Three shafts run one inside another through a robot's forearm, each driven by its own gear. Design the gear of the middle shaft. Stations count rearward from the back of that shaft's rear ball bearing.

1. Shaft: a 40 mm tube, 0.02 mm oversize for a press fit, that ends at 20 mm, with a 12 × 6 × 20 key, 2.1 mm proud. The gear also holds the bearing's inner ring.
2. Drive: a 30-tooth, module 2 pinion at 90 mm centres, from 28 to 47 mm. Torque on this gear is 28 N m, 68 at peak, at up to 1,500 rpm.
3. In front, the outer shaft's gear ends at 10 mm. It holds a lip seal for a 55 mm land, from 2 to 10 mm.
4. Behind, the toothed rim of the inner shaft's gear begins at 50 mm.
5. Inside, this part carries the inner shaft's rear ball bearing, 47 × 14 mm, from 24 to 38 mm, with an outer ring that must slide, and a 47 × 7 mm seal behind it.
6. Runs in grease; 300 a year.

The centres fix 60 teeth. A seal lip and a loaded flank both want a hard surface, so the gear is 16MnCr5: turned, hobbed, broached and case hardened, with bores and seal land ground afterwards.

The teeth are 16 mm wide and end at 46 mm, 4 mm short of the next gear. At peak they carry 68 / 0.06 = 1,130 N, or about 1,130 / (16 × 2 × 0.42) = 84 MPa of bending.

A slim hub reaches forward through the neighbour's seal. It bears on the ball bearing's inner ring and has a 10 mm long, 55 mm land for the lip. The 40 mm bore is 23 mm long, and its press fit on the tube holds the gear against that ring. The key's flank sees 68 / 0.02 / (2.1 × 20) = 81 MPa.

From the rear a 47 mm bore, 23 deep, takes the inner shaft's bearing with 1 mm of room on each side, then the seal. This bore is wider than the keyway is deep, so the broach passes straight through. Its mouth has a lead-in chamfer 1 mm long at 20° to the axis, which opens it to 47.7 mm: a 0.5 mm chamfer at 45° would be short and steep for a seal and could shave its rim as it is pressed in. The seal sits flush with the rear face, so the lead-in leaves 6 mm of full bore to hold its 7 mm.

CAD program (CadQuery, mm):

```python
"""B gear, on the middle shaft; R is the outer shaft and T the inner one. z runs rearward, and the brief's station 0 lies at z = 1164."""

import math
import cadquery as cq

SLIP = 0.04  # a spigot under its bore
BACKLASH = 0.1
FLOAT = 1  # room beside an outer ring that slides
BALL_6204_OUTSIDE = 47  # sealed deep groove ball bearing 6204-2RS C3
BALL_6008_WIDTH = 15  # sealed deep groove ball bearing 6008-2RS C3
SEAL_55_BORE = 55  # rotary shaft seal, nbr
KEY_WIDTH, KEY_HUB = 12, 2.2  # the low form, for the walls of the R and B tubes: 54 and 81 MPa at the peak
MODULE, TEETH, TEETH_START, TEETH_END = 2, 60, 1194, 1210
REAR_BEARING = {"B": 1149, "T": 1188}
HUB_START = REAR_BEARING["B"] + BALL_6008_WIDTH  # each gear is pressed home against its bearing
SHAFT_DIAMETER = 40
SLIDING_SEAT = BALL_6204_OUTSIDE + SLIP / 2
WRIST_GEAR = [
    (20, HUB_START, 0.5), (24.5, HUB_START), (SEAL_55_BORE / 2, 1168), (SEAL_55_BORE / 2, 1178),
    (32, 1178, 1), (32, 1194), (62, 1194, 0.5), (62, 1210, 0.5),
    (SLIDING_SEAT / 2 + math.tan(math.radians(20)), 1210), (SLIDING_SEAT / 2, 1209),  # leads the T shaft's seal in
    (SLIDING_SEAT / 2, REAR_BEARING["T"] - FLOAT), (20, REAR_BEARING["T"] - FLOAT),
]


def broken(profile):
    """The corners of a profile; one that is given as (r, z, c) is chamfered by c."""
    points = []
    for k, (r, z, *size) in enumerate(profile):
        if not size:
            points.append((r, z))
            continue
        for other in (profile[k - 1], profile[(k + 1) % len(profile)]):
            share = size[0] / math.dist((r, z), other[:2])
            points.append((r + (other[0] - r) * share, z + (other[1] - z) * share))
    return points


def half_tooth(module, teeth, radius):
    """Half the angle that a 20 degree involute tooth takes up at that radius."""
    pressure, pitch = math.radians(20), module * teeth / 2
    there = math.acos(min(1, pitch * math.cos(pressure) / radius))
    return (math.pi * module / 2 - BACKLASH) / (2 * pitch) + math.tan(pressure) - pressure - math.tan(there) + there


def flank(radius, side):
    angle = side * (math.pi / TEETH - half_tooth(MODULE, TEETH, radius))
    return radius * math.cos(angle), radius * math.sin(angle)


gear = cq.Workplane("XZ").polyline(broken(WRIST_GEAR)).close().revolve(360, (0, 0), (0, 1))

# The gaps of the spur gear; a tooth lies on +x.
pitch = MODULE * TEETH / 2
root, tip = pitch - 1.25 * MODULE, pitch + 1.1 * MODULE
gap = (
    cq.Workplane("XY")
    .moveTo(*flank(root, 1))
    .threePointArc(flank(pitch, 1), flank(tip, 1))
    .lineTo(*flank(tip, -1))
    .threePointArc(flank(pitch, -1), flank(root, -1))
    .close()
    .extrude(TEETH_END - TEETH_START)
    .val()
)
gaps = (
    cq.Workplane("XY", origin=(0, 0, TEETH_START))
    .polarArray(0, 180 / TEETH, 360, TEETH)
    .eachpoint(lambda place: gap.moved(place), useLocalCoordinates=True)
)
gear = gear.cut(gaps)

stations = [point[1] for point in WRIST_GEAR]
keyway = cq.Workplane("XY", origin=(0, 0, min(stations))).box(
    SHAFT_DIAMETER / 2 + KEY_HUB, KEY_WIDTH, max(stations) - min(stations), centered=(False, True, False)
)

result = gear.cut(keyway)
```
